Hands and twigs must be kept out of the place where the right front tyre of a robotic mower turns down behind the bumper.

Axes, in mm: x outward to the mower's right, y rearward from the front axle, z up from the lawn.

- Tyre: axle at z = 123, radius 123, from x = 223 to 313.
- Suspension arm: it rises and falls with the wheel, and offers a flat top at z = 137, which falls outward by 0.5° and ends at x = 207, with M4 threads at (194.5,-40) and (194.5,-26).
- Cover the front of the tread from 10° to 45° above the axle, over at least the inner 60 of its width.
- The bumper stands close ahead: stay within 135 of the axle.
- A hand may lean on the middle of the guard with 50 N, square to its surface.
- It must be quick to replace on hire units. 3,000 a year.

I screw the guard to the arm and not to the body. The arm moves with the wheel, so the gap to the tread can stay the same: 4 mm at the side wall, 5 mm at the outer edge.

It is moulded in glass-filled polypropylene. A curved skin, about 2.5 mm thick with a raised bead round its edge, covers 7° to 50° above the axle, out to x = 286. A side wall 3 mm thick runs down between arm and tyre and carries the skin. It has a framed recess, only as deep as its frame, 1.5 mm, and the wall's 3 mm stay closed behind it. An open window of that outline would let a 27 mm ball through, and so fingers and twigs, and the turning tyre is 5 mm behind.

The foot is a 3 mm plate on the arm. Two screws hold it, in slots that open toward the body; with them out, the guard lifts away.

A gusset joins foot and side wall. Where it is about 11 mm high, 50 N acts with a lever of 48 mm, or 2.4 N·m, if all of it presses down. Square to the guard's middle only 24 N do; the rest pushes rearward, in the plane of the plate, which is far stiffer that way. Plate and gusset together have a second moment of some 680 mm⁴, which gives at most about 30 MPa, under half of the material's strength. A hard kick will break the guard before it bends the arm.

The model, in build123d:

```python
"""Wheel guard right. Here x points to the mower's left, unlike in the brief, so the guard lies at negative x."""

import math
from functools import cache
from build123d import *

WALL, DRAFT = 3, 1
THIN_COVE = 1.2
FRONT_R = 123
ARM_TIP_TOP = FRONT_R + 14
GUARD_SCREWS = [(194.5, -40), (194.5, -26)]
GUARD_R, GUARD_X, GUARD_ARC = 127, (215, 287), (7, 50)
UP = Vector(0, 0, 1)
CUT_OUT, KEEP, ASIDE = Mode.SUBTRACT, Mode.INTERSECT, Mode.PRIVATE


def tan(degrees):
    return math.tan(math.radians(degrees))


def rect(x0, x1, y0, y1, r=0):
    return [(x0, y0, r), (x1, y0, r), (x1, y1, r), (x0, y1, r)]


def outline(points, z=0, inset=0):
    """A closed wire through corners (x, y, radius), moved inward by inset."""
    corners = [Vector(p[0], p[1], z) for p in points]
    turn = math.copysign(1, sum(a.cross(b).Z for a, b in zip(corners, corners[1:] + corners[:1])))
    arcs = []
    for k, p in enumerate(corners):
        a, b = (p - corners[k - 1]).normalized(), (corners[(k + 1) % len(corners)] - p).normalized()
        p += UP.cross(a + b) * (turn * inset / (1 + a.dot(b)))
        r = points[k][2] if len(points[k]) > 2 else 0
        if r:
            r, half = max(r - math.copysign(1, a.cross(b).Z * turn) * inset, 0.4), math.radians(a.get_angle(b)) / 2
            arcs.append([p - a * r * math.tan(half), p + (b - a).normalized() * r * (1 / math.cos(half) - 1), p + b * r * math.tan(half)])
        else:
            arcs.append([p])
    edges = []
    for arc, after in zip(arcs, arcs[1:] + arcs[:1]):
        edges += [Edge.make_three_point_arc(*arc)] if len(arc) > 1 else []
        edges.append(Edge.make_line(arc[-1], after[0]))
    return Wire(edges)


def stack(*wires):
    """A loft through outlines, straight from each to the next."""
    return loft([Face(wire) for wire in wires], ruled=True, clean=False, mode=ASIDE).solid()


def prism(points, z0, z1, draft=DRAFT, inset=0):
    """The outline at z0, leaning in by draft on its way to z1."""
    if not draft:
        return extrude(Face(outline(points, z0, inset)), amount=z1 - z0, dir=UP, clean=False, mode=ASIDE).solid()
    return stack(outline(points, z0, inset), outline(points, z1, inset + abs(z1 - z0) * tan(draft)))


def along_x(points, x0, x1, draft=0):
    """A side outline (y, z) from x0 to x1."""
    return Plane.YZ.location * prism(points, x0, x1, draft)


def turned(profile):
    """A body of revolution about z from corners (radius, z)."""
    return revolve(Face(Plane.XZ.location * outline(profile)), Axis.Z, clean=False, mode=ASIDE).solid()


def mirrored(part):
    with BuildPart() as piece:
        add(part.mirror(Plane.YZ))
    return piece.part


@cache
def make_wheel_guard_left():
    (x0, x1), (low, high) = GUARD_X, GUARD_ARC
    spot = lambda r, a: (-r * math.cos(math.radians(a)), FRONT_R + r * math.sin(math.radians(a)))
    about_axle = lambda profile: Plane((0, 0, FRONT_R), x_dir=(0, 1, 0), z_dir=(1, 0, 0)).location * turned(profile)
    chord = GUARD_R * math.sin(math.radians(high - low) / 2)
    edge = [(x0 - 5, -chord - 1.8), (x1 - 0.5, -chord + 1.8, 8), (x1 - 0.5, chord - 1.8, 8), (x0 - 5, chord + 1.8)]  # its ends lean for the mould's shut-off
    face = lambda inset: Pos(0, 0, FRONT_R) * Rot(-(low + high) / 2, 0, 0) * Plane.XZ.location * prism(edge, 150, 80, 0, inset)
    foot, r = ARM_TIP_TOP, GUARD_R
    with BuildPart() as guard:
        add(about_axle([(r - 16, x0), (r + 3.8, x0, 10), (r + 5, x1), (r + 1, x1), (r, x0 + WALL, 7), (r - 16, x0 + WALL)]))
        add(face(0), mode=KEEP)
        add(about_axle([(r + 2.4, x0 - 1), (r + 8, x0 - 1), (r + 8, x1), (r + 3.6, x1)]) & face(3), mode=CUT_OUT)  # leaves a bead round its face
        add(along_x([(-18, foot - 3), (-18, foot + 6, 2), (*spot(r - 26, high - 1), 10), spot(r - 12, high - 0.5), spot(r - 12, (low + high) / 2), spot(r - 12, low + 0.5), (-56, foot - 3, 2)], x0, x0 + WALL))
        recess = [(-50, foot + 8, 2), (*spot(r - 18, high - 15), 4), (*spot(r - 16, low + 7), 4)]
        add(Plane.YZ.location * prism(recess, x0 + 1, x0 - 1.5, 20, -3.5))  # a frame round the recess
        add(along_x(recess, x0 - 2, x0, 2), mode=CUT_OUT)  # only as deep as the frame: the wall stays closed before the tyre
        add(along_x(rect(-50, -18.5, foot - 0.26, foot + WALL + 0.19), x0 + 1, 189, 0.5))
        fillet([edge for edge in edges(Select.NEW) if edge.length > 2 * WALL and (edge @ 0.5).Z > foot + 1], THIN_COVE)
        add(stack(*(Plane.YZ.location * outline(rect(-33 - half, -33 + half, foot + 1, foot + high), x) for x, half, high in ((x0 + 1, 1.4, 19), (191, 1.1, 4)))))  # a gusset
        add([prism([(185, y - 2.4), (x + 2.2, y - 2.2, 2.1), (x + 2.2, y + 2.2, 2.1), (185, y + 2.4)], foot - 1, foot + 4, 0) for x, y in GUARD_SCREWS], mode=CUT_OUT)
    return guard.part


@cache
def make_wheel_guard_right():
    return mirrored(make_wheel_guard_left())


result = make_wheel_guard_right()
```
